- Front of a stage light's tilting head: closes the shell, holds the front lens and takes knocks.
- Datum: the tilt axis; z along the beam, x along the tilt axis.
- Shell: ends at z = 77.7. Outline: a 77 mm radius circle with side wings out to x = ±86, 72 high at x = ±80. Inside a 1.2 mm lip it has a step 2 deep. No light may escape.
- Posts with M4 threads at (±61, ±23), tops at z = 88.
- Lens barrel: 64 across, z = 90 to 100, then a 59.8 spigot 0.9 long. Its clamp lies behind z = 90 and needs three 2.9 tapping screws on 44 mm radius at 90, 210 and 330°.
- Yoke: arms at x = ±99, at most 43 to each side of the axis and 38 above it; floor 118 below the axis. At the stop the beam points 45.5° below level.
- Load: 100 N on the rim. Warm.
- 2,000 a year.

The bezel combines a visible skin with seats for lens and screws, so I mould it. PC-ABS withstands warmth and knocks; the wall is 2.5 mm.

The yoke's floor limits the front. A face at z = 105 with 58 mm radius reaches 105 × cos 44.5° + 58 × sin 44.5° = 115.5 mm below the axis at the stop, a little less with its rounded edge. That leaves 2.7 mm. From there the skin steps back in rings to the shell's outline, and two wings cover the sides.

A dish 2.5 mm deep surrounds a raised ring that ends at z = 107 and shields the lens. The 60 mm mouth centres the barrel's spigot, and the barrel's shoulder rests behind it.

Three cored posts end level with the barrel at z = 90, so a flat clamp reaches both. Four wells sink the M4 heads onto seats over the posts. A tongue, 2 mm long, enters the shell's step and blocks the light. The gate has a small land on a wing's edge, at the side. No arm hides it: with the beam straight up it lies 78 mm above the axis, and the arms end at 38 mm; at the stop it lies 55 mm in front of the axis, and the arms reach 43 mm at most. So the gate is trimmed flush with its land.

CAD program (build123d, mm):

```python
"""Bezel."""

import functools
import math
from build123d import *

WALL, DRAFT, BLEND = 2.5, 1, 1.2    # of all moulded shells; their inside corners are blended too
LAP_LIP, LAP_PLAY, LAP_DEEP = 1.2, 0.2, 2          # stepped seams: outer lip, play beside the tongue, overlap
BEAD_R = 0.6
WELL_D = 9                                             # takes an M4 pan head
FACE_Z, STEP_Z, SEAM_Z, TAIL_Z = 105, 86, 78, -93
RING_R, RING_ROOT, STEP_R = 58, (62, 92), 75.5
DISH_R, DISH_DEEP = 54, 2.5
DISH_BACK_SLOPE = 32                                   # behind the dish's rim, so that the wall runs on round the step
NOSE_R, NOSE_Z, NOSE_BORE_R, MOUTH_R, MOUTH_Z = 41, FACE_Z + 2, 35.5, 30, FACE_Z - 5
WING_TIP, WING_MID = (73, 32), 78
BEZEL_SCREW, BEZEL_SEAT_Z, BEZEL_GATE_LAND = (61, 23), 90.5, (1.3, 6, 2)
HEAD_ROWS = ((TAIL_Z, 62, (33, 56), (59, 44), (71, 31), (74, 30), 78),
             (-72, 82, (38, 71), (68, 59), (80, 38), (85, 37), 92),
             (-45, 88, (39, 74), (71, 62), (82, 39), (87, 38), 94),
             (-10, 84.5, (39, 71), (71, 60), (82, 39), (87, 38), 94),
             (25, 80.5, (38, 68), (70, 57), (81, 39), (86, 38), 93),
             (55, 78, (37, 67), (69, 53), (78, 39), (83, 38), 90),
             (SEAM_Z, 77, (36, 68), (60, 48), (68, 37), (80, 36), 86))
BARREL_Z = 90
CLAMP_R = 44


def polar(r, angle):
    return r * math.cos(math.radians(angle)), r * math.sin(math.radians(angle))


def tan(angle):
    return math.tan(math.radians(angle))


def four(x, y):
    return [(x, y), (-x, y), (-x, -y), (x, -y)]


def creases(part):
    """The edges at which two faces meet at an angle."""
    normals = {}
    for face in part.faces():
        for edge in face.edges():
            normals.setdefault(edge, []).append(face.normal_at(edge @ 0.5))
    return [edge for edge, pair in normals.items() if pair[0].get_angle(pair[-1]) > 5]


def outline(points, radius=0):
    """A polygon with rounded corners."""
    area = sum(a[0] * b[1] - b[0] * a[1] for a, b in zip(points, [*points[1:], points[0]]))
    with BuildSketch() as sketch:
        Polygon(*(points if area > 0 else points[::-1]), align=None)
        if radius:
            fillet(sketch.vertices(), radius)
    return sketch.sketch


def turned(profile, axis=Axis.Z):
    """A profile of (radius, height) revolved about Z, or of (x, radius) about X."""
    with BuildPart() as part:
        with BuildSketch(Plane.XZ):
            add(outline(profile))
        revolve(axis=axis)
    return part.part


def peg(d, z0, z1, draft=DRAFT):
    """A drafted round post or core pin: d across at z0, narrower toward z1."""
    return turned([(0, z0), (d / 2, z0), (d / 2 - abs(z1 - z0) * tan(draft), z1), (0, z1)])


def screw_well(seat, top, bottom, d=WELL_D, hole=4.5):
    """The room for a screw's head above its seat, and the hole below."""
    return turned([(0, bottom - 1), (hole / 2, bottom - 1), (hole / 2, seat), (d / 2, seat), (d / 2 + (top - seat) * tan(DRAFT), top), (0, top)])


def well_boss(bottom, top, d=WELL_D + 4):
    return turned([(0, bottom), (d / 2, bottom), (d / 2 + (top - bottom) * tan(DRAFT), top), (0, top)])


CLAMP_SCREWS = [polar(CLAMP_R, 90 + 120 * k) for k in range(3)]


def bezel_rim(inset):
    """The bezel's outline at its rear edge, so far under the skin."""
    crown, edge, middle = HEAD_ROWS[-1][1], *HEAD_ROWS[-1][5:]
    with BuildSketch(Plane.XY.offset(SEAM_Z)) as rim:
        Circle(crown - inset)
        add(wing_section(0, edge, middle, inset))
    return rim.sketch


def wing_section(z, edge, middle, inset):
    edge, middle = (edge[0] - 1.05 * inset, edge[1] - inset), (middle - 1.05 * inset, 0)
    with BuildSketch(Plane.XY.offset(z)) as section:
        with BuildLine():
            ThreePointArc((edge[0], -edge[1]), middle, edge)
            Line(edge, (-edge[0], edge[1]))
            ThreePointArc((-edge[0], edge[1]), (-middle[0], 0), (-edge[0], -edge[1]))
            Line((-edge[0], -edge[1]), (edge[0], -edge[1]))
        make_face()
    return section.sketch


@functools.cache
def bezel_body(inset=0):
    """Stepped rings and the two wings."""
    crown, edge, middle = HEAD_ROWS[-1][1], *HEAD_ROWS[-1][5:]
    rear, face = SEAM_Z - (1 if inset else 0), FACE_Z - inset
    with BuildPart() as body:
        loft([wing_section(rear, edge, middle, inset), wing_section(face, WING_TIP, WING_MID, inset)])
        with BuildPart() as rings:
            add(turned([(0, rear), (crown - inset, rear), (STEP_R - 0.9 * inset, STEP_Z - 0.7 * inset), (RING_ROOT[0] - 0.8 * inset, RING_ROOT[1] - 0.75 * inset),
                        (RING_R - 0.8 * inset, face), (0, face)]).rotate(Axis.Z, 90))
            fillet([e for e in rings.edges().filter_by(GeomType.CIRCLE) if rear + 1 < e.arc_center.Z < face - 1], BLEND)
        if inset == WALL:                                                 # behind the face, and in the wings' corners
            fillet([e for e in creases(body.part) if e.center().Z > face - 0.1 or e.center().Z > SEAM_Z and abs(e.center().X) > WING_TIP[0] - WALL], BLEND)
    return body.part


dish = FACE_Z - DISH_DEEP
with BuildPart() as bezel:
    add(bezel_body())
    fillet([e for e in bezel.edges().group_by(Axis.Z)[-1]], 1)
    with BuildPart(mode=Mode.SUBTRACT) as room:
        add(bezel_body(WALL))
        add(turned([(0, MOUTH_Z), (DISH_R, MOUTH_Z), (DISH_R + (FACE_Z - MOUTH_Z) / tan(DISH_BACK_SLOPE), FACE_Z), (0, FACE_Z)]), mode=Mode.SUBTRACT)
        fillet([e for e in creases(room.part) if e.bounding_box().min.Z > MOUTH_Z + 0.1], BEAD_R)   # behind the dish, where the groove is too narrow for more
        with Locations(*four(*BEZEL_SCREW)):
            add(well_boss(BEZEL_SEAT_Z - WALL, FACE_Z), mode=Mode.SUBTRACT)
        with Locations(*CLAMP_SCREWS):                                # posts for the lens clamp
            add(peg(6.5, MOUTH_Z + 1, BARREL_Z, 0.5), mode=Mode.SUBTRACT)
    add(turned([(0, dish), (DISH_R - 0.3, dish), (DISH_R, FACE_Z + 1), (0, FACE_Z + 1)]), mode=Mode.SUBTRACT)
    add(turned([(0, dish - 1), (NOSE_R + 0.5, dish - 1), (NOSE_R, NOSE_Z), (0, NOSE_Z)]))           # lens ring
    add(turned([(0, MOUTH_Z - 1), (MOUTH_R, MOUTH_Z - 1), (MOUTH_R, MOUTH_Z + 1), (NOSE_BORE_R, NOSE_Z), (0, NOSE_Z)]), mode=Mode.SUBTRACT)
    with BuildPart(mode=Mode.SUBTRACT) as groove:                     # cored from behind
        add(turned([(MOUTH_R + 3.5, MOUTH_Z), (NOSE_R - 1.7, MOUTH_Z), (NOSE_R - 2, NOSE_Z - 2.3), (NOSE_BORE_R + 1.4, NOSE_Z - 2.3)]))
        fillet(groove.edges().group_by(Axis.Z)[-1], BLEND)
    with Locations(*four(*BEZEL_SCREW)):
        add(screw_well(BEZEL_SEAT_Z, FACE_Z + 1, BEZEL_SEAT_Z - WALL, WELL_D - 0.4), mode=Mode.SUBTRACT)
    with Locations(*CLAMP_SCREWS):
        add(peg(2.3, BARREL_Z, MOUTH_Z - 0.5, 0.5), mode=Mode.SUBTRACT)
    rim = bezel.faces().sort_by(Axis.Z)[0]
    with BuildPart():                                                 # tongue into the covers, which keeps the light in
        extrude(rim, amount=LAP_DEEP)
        extrude(bezel_rim(LAP_LIP + LAP_PLAY), amount=2 * LAP_DEEP, both=True, mode=Mode.INTERSECT)
    with Locations((-HEAD_ROWS[-1][-1] - 0.1, 0, SEAM_Z)):            # land for the gate, on the left side
        Box(*BEZEL_GATE_LAND, align=(Align.MIN, Align.CENTER, Align.MIN))

result = bezel.part
```
